A powered leg frame hangs each leg from its waist arm by this piece, which holds the upright pivot on which the leg turns; positions are from that pivot's axis and from the piece's underside. The 15 mm pin has a head 24 mm across and 4 mm high, and runs in two bushes, 17 mm outside and 9 mm long with 23 mm flanges, one from above and one from below, while the arm is a flat strip whose outer face lies 23 mm inward, from 13 to 83 mm up, and takes M5 screws 12 mm either side of the middle at 31 and 73 mm. From the fork below, a 5 mm dowel reaches 3 mm above the underside at 16 mm radius and must be stopped 45° either side of the inward direction; the leg weighs 105 N and its drive applies 58 N m about a level axis up to 60° from square to the arm, and the frames need ten a year, alike for both sides.

An L-shape does the job: a 22 mm thick lug round the pivot and an 8 mm plate against the arm, milled in one from 6061-T6.

The plate is weakest across its two lower screw holes, which leave 33 of its 44 mm. At 60° the drive bends it sideways with 50 N m, or 50,200 / (33 × 8² / 6) = 143 MPa. The remaining in-plane moment and the leg's weight bring this to about 163 MPa, against 276 at yield. A 6 mm plate would reach about 284, past yield.

The lug's depth gives both bushes their full length, with a recess 25 mm across and 4.2 mm deep on top for the upper flange and most of the pin's head.

The swivel stop costs no extra piece. An arc slot, 5.5 mm wide and 4.5 mm deep, runs under the lug at 16 mm radius, and its ends catch the dowel at 45° each way. The bracket is symmetrical front to back, so one part fits both sides.

CAD program (build123d, mm):

```python
"""Waist bracket."""

import functools
import math
from typing import NamedTuple
from build123d import *

PITCH = {2: 0.4, 3: 0.5, 4: 0.7, 5: 0.8, 6: 1}
CLEAR = {3: 3.4, 4: 4.5, 5: 5.5, 6: 6.6}
SUNK_HEAD = 2.24  # ISO 10642 head, in diameters
DRILL_POINT = 140
LEAD_IN = 0.5
BAR_T = 20
SWIVEL_BUSH = (15, 17, 9, 23)
SWIVEL_SINK = (25, 4.2)
SWIVEL_TRAVEL, SWIVEL_STOP_R, SWIVEL_SLOT = 45, 16, (5.5, 4)
STOP_PIN = (5, 12)  # its diameter, and its depth in the fork
WAIST_PLATE_X, WAIST_LUG_X, WAIST_W, WAIST_LUG_T, WAIST_H, WAIST_R = (-23, -15), 19, 44, 22, 85, 12
WAIST_SCREWS = [(y, z) for y in (-12, 12) for z in (31, 73)]
OUT = (1, 0, 0)
UP = (0, 0, 1)
DOWN = (0, 0, -1)


class Holes(NamedTuple):
    """Holes of one kind (drill, tap, ream, bore, recess, or a bore's second lead-in), made from the side `way`. mouth: diameter of the countersink or lead-in."""
    kind: str
    way: tuple
    at: list
    d: float
    depth: float
    through: bool = False
    mouth: float = 0


def clearance(way, at, size, depth, sunk=False):
    return Holes("drill", way, at, CLEAR[size], depth, True, SUNK_HEAD * size * sunk)


def drilled_size(holes):
    """Diameter and full depth of the drill that comes before a tap or a reamer."""
    if holes.kind == "tap":
        return holes.d - PITCH[holes.d], holes.depth + 2 * PITCH[holes.d]
    return (round(holes.d - 0.2, 1), holes.depth + 0.7) if holes.kind == "ream" else (holes.d, holes.depth)


def cut_holes(*groups):
    for holes in groups:
        r, depth = holes.d / 2, holes.depth
        section = [(0, 0), *([(holes.mouth / 2, 0), (r, r - holes.mouth / 2)] if holes.mouth else [(r, 0)]), (r, -depth)]
        if not holes.through and holes.kind in ("tap", "ream"):
            core, deep = drilled_size(holes)
            section += [(core / 2, -depth), (core / 2, -deep), (0, -deep - core / 2 / math.tan(math.radians(DRILL_POINT / 2)))]
        else:
            section += [(0, -depth)]
        add([Plane(at, z_dir=holes.way) * turned(tuple(section)) for at in holes.at], mode=Mode.SUBTRACT)


@functools.cache
def turned(section):
    """A section of (radius, height) points, revolved about z."""
    with BuildPart(mode=Mode.PRIVATE) as piece:
        with BuildSketch(Plane.XZ):
            Polygon(*section, align=None)
        revolve(axis=Axis.Z)
    return piece.part


def outline(*corners):
    """A sketch through (u, v) corners; a third number rounds that corner."""
    with BuildSketch(mode=Mode.PRIVATE) as sketch:
        Polygon(*[corner[:2] for corner in corners], align=None)
        for u, v, radius in (corner for corner in corners if len(corner) == 3):
            fillet(sketch.vertices().sort_by_distance((u, v, 0))[0], radius)
    return sketch.sketch


def oblong(u0, u1, v0, v1, radius=0):
    return outline(*[(u, v, radius) if radius else (u, v) for u, v in ((u0, v0), (u1, v0), (u1, v1), (u0, v1))])


def along_x(sketch, x0, x1, mode=Mode.ADD):
    """Extrudes a sketch of (y, z)."""
    extrude(Plane.YZ.offset(x0) * sketch, amount=x1 - x0, dir=OUT, mode=mode)


def along_z(sketch, z0, z1, mode=Mode.ADD):
    """Extrudes a sketch of (x, y)."""
    extrude(Plane.XY.offset(z0) * sketch, amount=z1 - z0, dir=UP, mode=mode)


def polar(radius, degrees):
    return Vector(radius * math.cos(math.radians(degrees)), radius * math.sin(math.radians(degrees)))


WAIST_BRACKET_HOLES = [
    Holes("recess", UP, [(0, 0, WAIST_LUG_T)], *SWIVEL_SINK),
    Holes("bore", DOWN, [(0, 0, 0)], SWIVEL_BUSH[1], WAIST_LUG_T - SWIVEL_SINK[1], True, SWIVEL_BUSH[1] + 2 * LEAD_IN),
    clearance(OUT, [(WAIST_PLATE_X[1], y, z) for y, z in WAIST_SCREWS], 5, WAIST_PLATE_X[1] - WAIST_PLATE_X[0]),
]


def waist_lug_outline():
    return outline((WAIST_PLATE_X[0], -WAIST_W / 2), (WAIST_LUG_X, -WAIST_W / 2, WAIST_R), (WAIST_LUG_X, WAIST_W / 2, WAIST_R), (WAIST_PLATE_X[0], WAIST_W / 2))


def waist_step():
    return oblong(-WAIST_W, WAIST_W, WAIST_LUG_T, WAIST_H + BAR_T)


def swivel_slot():
    """The fork's dowel runs in this arc and ends the swivel."""
    half = SWIVEL_TRAVEL - math.degrees((SWIVEL_SLOT[0] - STOP_PIN[0]) / 2 / SWIVEL_STOP_R)
    with BuildSketch(mode=Mode.PRIVATE) as slot:
        SlotArc(Edge.make_three_point_arc(*[polar(SWIVEL_STOP_R, 180 + k * half) for k in (-1, 0, 1)]), SWIVEL_SLOT[0])
    return slot.sketch


with BuildPart() as bracket:
    along_z(waist_lug_outline(), 0, WAIST_H)
    along_x(waist_step(), WAIST_PLATE_X[1], WAIST_LUG_X, Mode.SUBTRACT)
    along_z(swivel_slot(), 0, SWIVEL_SLOT[1] + 0.5, Mode.SUBTRACT)
    cut_holes(*WAIST_BRACKET_HOLES)

result = bracket.part
```
